This panel closes the back of a six-sided sheet hood over servo drives. A 92 mm fan in the opposite wall, Ø88 with a Ø34 hub, blows air toward it.

Datum: middle of the wall's lower edge, seen from outside, 235 from the hood's centre.
- Neighbours are welded on at 60° corners and hold the hood down. Common section: wall 225 high, slope 60 in and 60 up, flat top to a Ø270 hatch.
- Two leads, Ø6 and Ø5.5, leave at x = −100 and −89, 16 up.
- A cord gland, 31 across its corners, passes through at x = 98, 20 up.
- The hood lifts straight up past all of these.
- M5 earth stud, pressed in at (50, 80).
- Lid: M4 clinch nut, Ø5.4 hole, 149 from the centre.
- Snap-in handle: cut-out 101 × 39 in 1.5 mm sheet.
- Quantity: 100 a year.

Air that the fan pushes in has to leave here without much back-pressure. The fan's free ring is π/4 × (88² − 34²) = 5,200 mm². I cut 24 slots, 50 × 5, in three columns of eight, which open about 5,900 mm². At 5 wide they keep fingers out, and 7 mm of metal between rows keeps the wall stiff. They start 115 up, above the earth stud.

The leads and the gland leave through notches that are open at the bottom, so the hood lifts off over them. One is 28 × 25 for the two leads. The other is 38 × 38 and clears the gland by about 3 each side.

The panel is laser cut from 1.5 mm DC01, the thickness that the handle snaps into, and bent twice by 45° to the common section. After welding it is powder coated, with the threads of the stud and the clinch nut masked, and the sheet round the stud left bare inside, so that the earth wire's lug makes contact. It has no feet, since its neighbours hold the hood down.

CAD program (build123d, mm):

```python
"""Rear panel. The origin is the hood's centre, level with the wall's lower edge; the wall's outside is at y = -235, and z is up."""

import math
from build123d import *

SHEET, BEND_R, SEAM = 1.5, 1.5, 0.05
CAB_OUT, WALL_H, BEVEL = 235, 225, 60
CAB_H = WALL_H + BEVEL
HATCH_R = 135
LID_SCREW_R = 149
CAB_HOLE = 10
TAB_W = 26
TAB_L = 25
TAB_HOLE_AT = 14
TAB_RELIEF = (2, 4.5)
LID_NUT = (4, 5.4, 7.9, 2)  # clinch nut: thread, hole, body, height
HANDLE_CUT = (101, 39)
REAR_CLAMP_X = 67
POWER_WAY = (33, 6.5)
ENCODER_WAY = (22, 5.5)
STOP_WAY, HOST_WAY = (REAR_CLAMP_X + POWER_WAY[0], 6), (REAR_CLAMP_X + ENCODER_WAY[0], 5.5)
MAINS_WAY = (-98, 11)
REAR_NOTCHES = [(-(STOP_WAY[0] + HOST_WAY[0]) / 2, 28, 25), (-MAINS_WAY[0], 38, 38)]
NOTCH_R = 6
EARTH_STUD = (50, 80)
VENTS, VENT = [(x, z) for x in (-60, 0, 60) for z in range(115, 200, 12)], (50, 5)


def discs(spots, diameter, plane=Plane.XY):
    with BuildSketch(plane) as sketch:
        with Locations(*spots):
            Circle(diameter / 2)
    return sketch.sketch


def trapezium(halves, y0, y1):
    return (-halves[0], y0), (halves[0], y0), (halves[1], y1), (-halves[1], y1)


OUTER_R = BEND_R + SHEET
SETBACK = OUTER_R * math.tan(math.radians(22.5))
WALL_L = WALL_H - SETBACK
SLOPE_L = BEVEL * math.sqrt(2) - 2 * SETBACK
TOP_OUT = CAB_OUT - BEVEL - SETBACK
WALL = Plane((0, -CAB_OUT, 0), x_dir=(1, 0, 0), z_dir=(0, -1, 0))
SLOPE = Plane((0, BEVEL / 2 - CAB_OUT, WALL_H + BEVEL / 2), x_dir=(1, 0, 0), z_dir=(0, -1, 1))


def half_width(out):
    """Half of a panel's width where its inside lies so far from the cabinet's centre."""
    return out * math.tan(math.radians(30)) - SEAM


WALL_HALF = half_width(CAB_OUT - SHEET)
SLOPE_HALF = half_width(CAB_OUT - OUTER_R + BEND_R / math.sqrt(2)), half_width(TOP_OUT + BEND_R / math.sqrt(2))
HATCH_OUT = HATCH_R * math.cos(math.radians(30))
TOP_HALF = half_width(TOP_OUT), half_width(HATCH_OUT)


def bend_section(centre, start, angle):
    with BuildSketch(Plane.YZ) as sketch:
        with BuildLine():
            inner, outer = CenterArc(centre, BEND_R, start, angle), CenterArc(centre, OUTER_R, start, angle)
            Line(inner @ 0, outer @ 0)
            Line(inner @ 1, outer @ 1)
        make_face()
    return sketch.sketch


REAR_HOLES = [(*EARTH_STUD, 5)]
holes = REAR_HOLES
notches = REAR_NOTCHES
vents = VENTS
tabs = ()
handle = True

with BuildPart() as foot:
    extrude(bend_section((-CAB_OUT - BEND_R, OUTER_R), -90, 90), TAB_W / 2, both=True)
    with Locations((0, -CAB_OUT - BEND_R)):
        Box(TAB_W, TAB_L - BEND_R, SHEET, align=(Align.CENTER, Align.MAX, Align.MIN))
    extrude(discs([(0, -CAB_OUT - TAB_HOLE_AT)], CAB_HOLE), SHEET, mode=Mode.SUBTRACT)
with BuildPart() as part:
    with BuildSketch(WALL):
        Polygon(*trapezium((WALL_HALF, WALL_HALF), 0, WALL_L), align=None)
        for x, width, height in notches:
            with Locations((x, 0)):
                RectangleRounded(width, 2 * height, NOTCH_R, mode=Mode.SUBTRACT)
        for x in tabs:
            with Locations((x, 0)):
                Rectangle(TAB_W, 2 * OUTER_R, mode=Mode.SUBTRACT)
                with GridLocations(TAB_W + TAB_RELIEF[0], 0, 2, 1):
                    Rectangle(TAB_RELIEF[0], 2 * TAB_RELIEF[1], mode=Mode.SUBTRACT)
        for x, z, diameter in holes:
            with Locations((x, z)):
                Circle(diameter / 2, mode=Mode.SUBTRACT)
        if vents:
            with Locations(*vents):
                SlotOverall(*VENT, mode=Mode.SUBTRACT)
    extrude(amount=-SHEET)
    with BuildSketch(SLOPE):
        Polygon(*trapezium(SLOPE_HALF, -SLOPE_L / 2, SLOPE_L / 2), align=None)
        if handle:
            RectangleRounded(*HANDLE_CUT, 2, mode=Mode.SUBTRACT)
    extrude(amount=-SHEET)
    with BuildSketch(Plane.XY.offset(CAB_H)):
        Polygon(*trapezium(TOP_HALF, -TOP_OUT, -HATCH_OUT), align=None)
        Circle(HATCH_R, mode=Mode.SUBTRACT)
        with Locations((0, -LID_SCREW_R)):
            Circle(LID_NUT[1] / 2, mode=Mode.SUBTRACT)
    extrude(amount=-SHEET)
    for centre, start, half in (((OUTER_R - CAB_OUT, WALL_L), 135, SLOPE_HALF[0]), ((-TOP_OUT, CAB_H - OUTER_R), 90, TOP_HALF[0])):
        extrude(bend_section(centre, start, 45), half, both=True)
    for x in tabs:
        with Locations((x, 0)):
            add(foot.part)

result = part.part
```
